A small motor drives a toy's rotor through one pair of gears, and this is the motor's gear. Its shaft is 1 mm thick and stands 5 mm out of the motor's face, with a 1.08 mm straight knurl from 1.4 to 4 mm above that face. The mating wheel is acetal: 60 teeth, module 0.3, 20 degrees, profile shift -0.3, dedendum 1.35 modules, teeth thinned by 0.08 mm for backlash, with its axis 10.35 mm away. Its teeth lie 1.6 to 3.4 mm above the motor's face and can rise by another 0.3 mm. A fixed lip reaches 0.8 mm above the face, and a roof lies at 5.4 mm. The motor turns at up to 40,300 rpm and gives at most 1.2 mN m. The pair runs dry; 400,000 are needed a year.

The centre distance settles the teeth: 2 x 10.35 / 0.3 - 60 = 9. So few teeth would be deeply undercut, and a profile shift of +0.3 reduces that and matches the wheel's -0.3.

The load is light, 1.2 mN m / 1.35 mm = 0.9 N on a tooth, so a plastic gear will do. I take nylon because it runs dry on acetal better than acetal on itself, and injection moulding because one shot forms teeth and bore together, 400,000 times a year.

It is 3.2 mm long and sits from 1 to 4.2 mm above the motor. That clears the lip by 0.2 mm and overlaps the wheel at both ends, also when the wheel rises.

The bore is 0.98 mm, so the knurl bites 0.05 mm a side. About 0.55 mm of nylon is left between bore and tooth root. A tapered mouth starts it straight on the shaft.

CAD program (CadQuery, mm):

```python
"""Pinion. z = 0 is its lower end, 1 mm above the motor's face; the shaft enters there."""

import math
import cadquery as cq

MODULE = 0.3
PINION_TEETH = 9
SHIFT = 0.3
DEDENDUM = 1.35  # in modules, as on the wheel; with the wheel's backlash of 0.08, the teeth run free at centres 0.1 too close
MOTOR_SHAFT = 1
PINION_W = 3.2


def teeth(count, shift):
    """Involute teeth of 20 degrees; the first lies on +x."""
    angle, pitch = math.radians(20), MODULE * count / 2
    base, tip, root = pitch * math.cos(angle), pitch + MODULE * (1 + shift), pitch - MODULE * (DEDENDUM - shift)
    involute = lambda a: math.tan(a) - a
    half = MODULE * (math.pi / 2 + 2 * shift * math.tan(angle)) / (2 * pitch) + involute(angle)
    foot = max(base, root)
    flank = [(r, half - involute(math.acos(base / r))) for r in (foot, (foot + tip) / 2, tip)]

    def at(r, a, k):
        a += 2 * math.pi * k / count
        return r * math.cos(a), r * math.sin(a)

    outline = cq.Workplane("XY").moveTo(*at(foot, -flank[0][1], 0))
    for k in range(count):
        up, down = [at(r, -a, k) for r, a in flank], [at(r, a, k) for r, a in flank[::-1]]
        outline = outline.threePointArc(*up[1:]).lineTo(*down[0]).threePointArc(*down[1:])
        if root < base:
            outline = outline.lineTo(*at(root, flank[0][1], k)).lineTo(*at(root, -flank[0][1], k + 1))
        outline = outline.lineTo(*at(foot, -flank[0][1], k + 1))
    return outline.close()


def make_pinion():
    bore = cq.Workplane("XY").workplane(offset=-1).circle((MOTOR_SHAFT - 0.02) / 2).extrude(PINION_W + 2)
    r = (MOTOR_SHAFT - 0.03) / 2
    lead_in = cq.Workplane(obj=cq.Solid.makeCone(r + 0.3 * math.tan(math.radians(20)), r, 0.3))
    return teeth(PINION_TEETH, SHIFT).extrude(PINION_W).cut(bore).cut(lead_in)


result = make_pinion()
```
